- Lower half of the dry box in a flooded pool cleaner; 30,000 a year.
- Datum: x forward from midway between the axles, y from the centre plane, z above the pool floor, in mm.
- Battery: 55.6 x 135 x 38, x −19.3 to 36.3, on the floor at z 31; strap screws at x 8.5, y ±75, z 70.4.
- Two gearmotors: axes along y at x 56.3, z 75.9. Brackets stand at z 52 on screws at x 30.8 and 81.8, y ±88. Their seal housings, 26 across, leave through the ends; cap plates lie at y ±118, screws 17.5 either side.
- Cover: flat, at z 135, on a 3 mm sealing cord.
- Hull: four screws from below at x −5 and 72, y ±86, z 20. Two sockets at x 72, 8.76 across and from z 20 to 23, take the front feet and locate the box; the left one is 0.8 longer along y. Ballast plates, top at z 22, need holding down.
- Room: x −38 to 103, y ±133; an arch of radius 54.5 about x 149, z 46 cuts in. Behind x 24 and below z 100, side floats and their fences leave only y ±112.8.
- 0.3 bar outside; 0.5 bar in the leak test.

I mould the tub in PC-ABS, which is tough and holds its size, with 3 mm walls and 0.7° of draft. It parts at the sealing face. Two slides form the collars for the seal housings.

The cord lies in a groove 3.8 wide and 2.3 deep, so a flat cover squeezes it by 23 %. Sixteen screws, at most 52 mm apart, stand outside the cord, where their holes can't leak.

The long walls get six outside ribs each. The end walls have none: as a clamped square of 107 mm, one sees 0.31 × 0.05 × (107/3)² = 20 MPa in the leak test, and the collar stiffens it further. Ribs under the floor stiffen it, and two of them reach down to hold the ballast.

Posts for brackets and strap are cored from below to avoid thick plastic. At least 2.5 mm stays between each core and the screw hole above, so the box remains closed.

The part in CadQuery (millimetres):

```python
"""Box tub."""

import math
import cadquery as cq

AXLE_X, AXLE_Z = 108, 85
MODULE = 1.5
RING_TEETH = 56
PINION_TEETH = 14
MESH_R = MODULE * (RING_TEETH + PINION_TEETH) / 2
MOTOR_ANGLE = 190
FLOOR_Z = 14
BOX_X = (-20, 87)
BOX_Y = 107
BOX_FLOOR = 31
BOX_RIM = 135
BOX_FLANGE = 13.5
BOX_SCREW_AT = 9
GASKET_AT = 3.2
BOX_FEET, BOX_FOOT_Z, BOX_FOOT_D = [(x, y) for x in (-5, 72) for y in (-86, 86)], 20, 8.6
BALLAST_T = 5
BRACKET_Z = 52
BRACKET_SCREW = (25.5, 88)
SEAL_Y = 118
SEAL_SCREW = 17.5
NOSE_D = 26
BATTERY, STRAP_X, STRAP_Y = (-19.3, 36.3, 67.5, 38), 8.5, 75  # from x, to x, half length, height
WALL = 3.0  # chassis, shell, motor box
DRAFT = 0.7
TAN_DRAFT = math.tan(math.radians(DRAFT))


def peg(at, way, d, length, draft):
    """A boss, stud or hole of diameter d at its foot, which narrows along way by draft."""
    return cq.Solid.makeCone(d / 2, d / 2 - length * math.tan(math.radians(draft)), length, cq.Vector(*at), cq.Vector(*way))


def turned(points):
    """A half section (r, z), revolved about z."""
    return cq.Workplane("XZ").polyline(points).close().revolve(360, (0, 0, 0), (0, 1, 0)).val()


def rounded(x0, x1, y0, y1, z, r):
    points = [cq.Vector(x, y, z) for x, y in ((x0, y0), (x1, y0), (x1, y1), (x0, y1))]
    wire = cq.Wire.makePolygon(points, close=True)
    return wire.fillet2D(r, wire.Vertices()) if r else wire


def pad(x0, x1, y0, y1, z0, z1, r=0.0, draft=DRAFT):
    """A block with round corners that has these sizes at z0 and narrows toward z1 by draft."""
    d = abs(z1 - z0) * math.tan(math.radians(draft))
    x0, x1, y0, y1 = min(x0, x1), max(x0, x1), min(y0, y1), max(y0, y1)
    return cq.Solid.makeLoft([rounded(x0, x1, y0, y1, z0, r), rounded(x0 + d, x1 - d, y0 + d, y1 - d, z1, r and r - d)], True)


def boss(at, way, d, length):
    """A screw boss whose end lies at the point at; it thickens toward its root, along way."""
    return peg(at, way, d, length, -DRAFT)


def pilot(at, way, screw, length):
    """The cored hole for a thread-forming screw, with a lead-in."""
    r = 0.4 * screw
    hole = turned([(0, 0), (r + 0.4, 0), (r, 0.6), (r - 0.009 * length, length), (0, length)])
    return hole.moved(cq.Location(cq.Plane(origin=at, normal=way)))


def polar(r, angle, centre=(0, 0)):
    return centre[0] + r * math.cos(math.radians(angle)), centre[1] + r * math.sin(math.radians(angle))


def both(*solids):
    """These and their mirror images on the other side of the robot."""
    return [*solids, *(solid.mirror("XZ") for solid in solids)]


def group(solids):
    """Several solids on one workplane."""
    return cq.Workplane("XY").newObject(solids)


UP = (0, 0, 1)
DOWN = (0, 0, -1)
LEFT = (0, 1, 0)
AHEAD = (1, 0, 0)
SIDES = (-1, 1)
MOTOR_X, MOTOR_Z = polar(MESH_R, MOTOR_ANGLE, (AXLE_X, AXLE_Z))
INNER_FLOOR = FLOOR_Z + WALL
BOX_SPREAD = (BOX_RIM - BOX_FLOOR) * TAN_DRAFT
FLANGE_T = 4.2
BOX_SCREWS = [(x, y) for x in (BOX_X[0] - BOX_SPREAD - BOX_SCREW_AT, BOX_X[1] + BOX_SPREAD + BOX_SCREW_AT) for y in (-96, -48, 0, 48, 96)]
BOX_SCREWS += [(x, s * (BOX_Y + BOX_SPREAD + BOX_SCREW_AT)) for x in (2, 30, 82) for s in SIDES]
BRACKET_SCREWS = [(MOTOR_X + a * BRACKET_SCREW[0], b * BRACKET_SCREW[1]) for a in SIDES for b in SIDES]
STRAP_Z = BOX_FLOOR + BATTERY[3] + 1.4


def box_wall(offset, z0, z1, draft=DRAFT):
    """The box's outline, offset from the inside of its rim at z0, narrowing toward z1."""
    d = BOX_SPREAD + offset
    return pad(BOX_X[0] - d, BOX_X[1] + d, -BOX_Y - d, BOX_Y + d, z0, z1, 6 + d, draft)


def seal_seat(depth):
    """Collar for a seal housing and its cap, which lies on z = 0; and its holes."""
    collar = [peg((0, 0, 0), DOWN, NOSE_D + 5.8, depth, -1), *(peg((s * SEAL_SCREW, 0, 0), DOWN, 6.8, depth, -1) for s in SIDES)]
    bore = turned([(0, 0), (NOSE_D / 2 + 0.4, 0), (NOSE_D / 2 + 0.11, -0.6), (NOSE_D / 2, -13), (0, -13)])
    return collar, [bore, *(pilot((s * SEAL_SCREW, 0, 0), DOWN, 2.9, 9) for s in SIDES)]


bottom, under = BOX_FLOOR - WALL, BOX_RIM - FLANGE_T
seat, seat_holes = seal_seat(SEAL_Y - BOX_Y - 2)
end = cq.Location(cq.Plane(origin=(MOTOR_X, SEAL_Y, MOTOR_Z), xDir=AHEAD, normal=LEFT))
groove = cq.Workplane(obj=box_wall(GASKET_AT + 1.9, BOX_RIM, BOX_RIM - 2.3, 0)).cut(box_wall(GASKET_AT - 1.9, BOX_RIM, BOX_RIM - 2.3, 0))
tub = (
    cq.Workplane(obj=box_wall(WALL, BOX_RIM, bottom))
    .union(box_wall(BOX_FLANGE, BOX_RIM, under))
    .cut(box_wall(0, BOX_RIM, BOX_FLOOR))
    .cut(groove)
    .union(group([peg((x, y, under + 1), DOWN, 7.6, 9, 1) for x, y in BOX_SCREWS]))
    .union(group(both(*(part.moved(end) for part in seat))))
)

# outside: feet, and ribs that hold the ballast down
tub = tub.union(group([boss((x, y, BOX_FOOT_Z), UP, BOX_FOOT_D, BOX_FLOOR - BOX_FOOT_Z - 1) for x, y in BOX_FEET]))
tub = tub.union(group([peg((x, y, BOX_FLOOR - 1), UP, BOX_FOOT_D, 5, 2) for x, y in BOX_FEET]))
for x, s in ((BOX_X[0], -1), (BOX_X[1], 1)):  # ribs against the water's pressure
    rib = (
        cq.Workplane("XZ", origin=(0, -BOX_Y, 0))
        .polyline([(x + s * 2, bottom + 2), (x + s * 4.5, bottom + 2), (x + s * 13, under + 1), (x + s * 2.5, under + 1)])
        .close()
        .extrude(-2 * BOX_Y)
    )
    tub = tub.union(group([rib.intersect(pad(-50, 120, y - 1.9, y + 1.9, BOX_RIM, bottom, 0, 0.55)).val() for y in (-72, -30, -14, 14, 30, 72)]))
tub = tub.union(group([pad(x - 1.1, x + 1.1, -BOX_Y + 2, BOX_Y - 2, bottom + 1, INNER_FLOOR + BALLAST_T) for x in (15, 52)]))
tub = tub.union(group([pad(BOX_X[0] - 1, BOX_X[1] + 1, y - 1.1, y + 1.1, bottom + 1, bottom - 7) for y in (-54, -22, 22, 54)]))  # the floor's ribs

# inside: posts for motors and battery strap, fences round the battery
tub = tub.union(group([boss((x, y, BRACKET_Z), DOWN, 7.4, BRACKET_Z - BOX_FLOOR + 1) for x, y in BRACKET_SCREWS]))
tub = tub.union(group([boss((STRAP_X, s * STRAP_Y, STRAP_Z), DOWN, 8, STRAP_Z - BOX_FLOOR + 1) for s in SIDES]))
tub = tub.union(group([
    pad(BATTERY[1] + 0.2, BATTERY[1] + 2.4, -50, 50, BOX_FLOOR - 1, BOX_FLOOR + 14),
    *both(pad(-16, 1, BATTERY[2] + 0.2, BATTERY[2] + 2.4, BOX_FLOOR - 1, BOX_FLOOR + 14)),
]))
holes = [
    *(pilot((x, y, BOX_RIM), DOWN, 3.5, 11) for x, y in BOX_SCREWS),
    *(pilot((x, y, BOX_FOOT_Z), UP, 4.2, 12.5) for x, y in BOX_FEET),
    *(pilot((x, y, BRACKET_Z), DOWN, 3.5, 13) for x, y in BRACKET_SCREWS),
    *(peg((x, y, bottom), UP, 3.6, BRACKET_Z - bottom - 16, DRAFT) for x, y in BRACKET_SCREWS),
    *both(*(hole.moved(end) for hole in seat_holes)),
    *both(pilot((STRAP_X, STRAP_Y, STRAP_Z), DOWN, 3.5, 13), peg((STRAP_X, STRAP_Y, bottom), UP, 4.4, STRAP_Z - bottom - 15.5, 0.7)),
]
tub = tub.cut(group(holes))

result = tub
```
